This is the floor of a six-rotor drone's hub, and the face it lands on. Datum: plate centre, one arm at 0°.

- Six arm blocks stand on it, every 60°. Each foot has a keyway at 65 mm radius, 25.3 mm long across the arm, 4.3 wide and 3.6 deep, and M3 threads at 71.5 mm along the arm, 7.5 mm to each side.
- From 60 mm outward, the feet fill a 156 mm circle less six scallops of 34 mm radius, centred at 92 mm radius midway between arms.
- A circuit board above takes M3 fastenings at 39 mm radius (30°, 210°, 330°) and 47.5 mm (72°, 108°). A plug is pressed down at x -2.7, y -44.3. Solder joints project 1.4 mm below the board, within 18 mm of the centre and around 39 mm radius at 90°.

A knock loads each block with 195 N radially, or a 10.5 N m twist about the vertical. Damp grass. 20 a year.

The arms pull in the plate's plane, so I print it flat in PETG, with the pull along the layers. At 4 mm thick, a lobe is 33 mm wide just inside the keyway's place and sees 195/(33 x 4) = 1.5 MPa.

The twist is harder. A key, 25 x 4 x 3 mm, stands under each block. Alone, its flanks would see about 38 MPa on average and more toward their ends, which PETG may not bear, so two clamped screws share the load. That joint must be tested. The screws are countersunk, with their heads 0.3 mm below the face, so the plate lies flat on the ground.

Five bosses, 8 mm wide and 1.5 mm high, carry threaded inserts for the board. A sixth, without a hole, backs the plug. Reliefs 1 mm deep add room under the solder joints, and floor holes of 3.4 mm drain them. The outline follows the block feet.

The model, in FreeCAD:

```python
"""Bottom plate."""

import FreeCAD as App
import Part
from FreeCAD import Vector

NOSE = 30  # between two arms
M3_CLEAR = 3.4
M3_INSERT = 4
M3_HEAD = 6.72
FLOOR_SINK = 0.3
LEAD_IN = 0.5
PLATE_R, PLATE_T = 78, 4
SCALLOP_R, SCALLOP_AT = 34, 92
POST_AT = 39
FLOOR_HOLES = ((14, 0), (24, 30), (POST_AT, 30))  # radius and first angle of each ring of six
BOSS_D, BOSS_H, RELIEF_W, RELIEF_H = 8, 1.5, 8, 1
KEY_AT, KEY_L, KEY_W, KEY_H = 65, 25, 4, 3  # locates a block, and takes the side knocks on its arm
FOOT_SCREWS = ((71.5, -7.5), (71.5, 7.5))
INLET_ANGLE = 60
INLET_AT = 39
INLET_PITCH = 10.9
O, Z = Vector(0, 0, 0), Vector(0, 0, 1)
TRAY_POSTS = [App.Rotation(Z, a).multVec(Vector(POST_AT, 0, 0)) for a in (0, 180, 300)]
BOARD_SCREWS = [App.Rotation(Z, INLET_ANGLE + a).multVec(Vector(47.5, 0, 0)) for a in (-18, 18)]
HARNESS_AT = Vector(-24.5, -37, 0)
SUPPLY_HOLE_AT = 14.5


def hub():
    disc = Part.makeCylinder(PLATE_R, PLATE_T)
    scallop = Part.makeCylinder(SCALLOP_R, PLATE_T + 2, Vector(SCALLOP_AT, 0, -1))
    return disc.cut(ring(scallop)).rotated(O, Z, 30)


def ring(shape, first=0):
    return [shape.rotated(O, Z, first + 60 * i) for i in range(6)]


def turned(points, angle):
    return [App.Rotation(Z, angle).multVec(p) for p in points]


def slot(x, z, pitch, width, height):
    """Slot along y, centred on (x, 0), with its ends' centres a pitch apart."""
    r, h = width / 2, pitch / 2
    a, b = Vector(x + r, -h, z), Vector(x + r, h, z)
    c, d = Vector(x - r, h, z), Vector(x - r, -h, z)
    wire = Part.Wire([
        Part.LineSegment(a, b).toShape(),
        Part.Arc(b, Vector(x, h + r, z), c).toShape(),
        Part.LineSegment(c, d).toShape(),
        Part.Arc(d, Vector(x, -h - r, z), a).toShape(),
    ])
    return Part.Face(wire).extrude(Vector(0, 0, height))


def through_hole(radius, at):
    return Part.makeCylinder(radius, PLATE_T + BOSS_H + 2, at - Z)


seats = turned(TRAY_POSTS + BOARD_SCREWS, NOSE)
plate = hub()

# A key under each block
key = slot(KEY_AT, PLATE_T, KEY_L - KEY_W, KEY_W, KEY_H)
top = [e for e in key.Edges if e.BoundBox.ZMin > PLATE_T + KEY_H - 0.01]
key = key.makeChamfer(LEAD_IN, top)
plate = plate.fuse(ring(key)).removeSplitter()

for radius, first in FLOOR_HOLES:
    plate = plate.cut(ring(through_hole(M3_CLEAR / 2, Vector(radius, 0, 0)), first))

# Bosses under the distribution board, and reliefs under its solder joints, which the floor's holes drain
bosses = [
    Part.makeCylinder(BOSS_D / 2, BOSS_H, p + Vector(0, 0, PLATE_T))
    for p in seats + turned([HARNESS_AT], NOSE)
]
plate = plate.fuse(bosses).removeSplitter()
plate = plate.cut([through_hole(M3_INSERT / 2, p) for p in seats])
relief_z = PLATE_T - RELIEF_H
plate = plate.cut(Part.makeCylinder(SUPPLY_HOLE_AT + RELIEF_W / 2, RELIEF_H, Vector(0, 0, relief_z)))
inlet = slot(INLET_AT, relief_z, INLET_PITCH, RELIEF_W, RELIEF_H)
plate = plate.cut(inlet.rotated(O, Z, NOSE + INLET_ANGLE))

# Two screws into each block, sunk so that the plate lies flat
sink_r = M3_HEAD / 2 + FLOOR_SINK
for x, y in FOOT_SCREWS:
    plate = plate.cut(ring(through_hole(M3_CLEAR / 2, Vector(x, y, 0))))
    plate = plate.cut(ring(Part.makeCone(sink_r, 0, sink_r, Vector(x, y, 0))))

result = plate.removeSplitter()
Part.show(result)
```
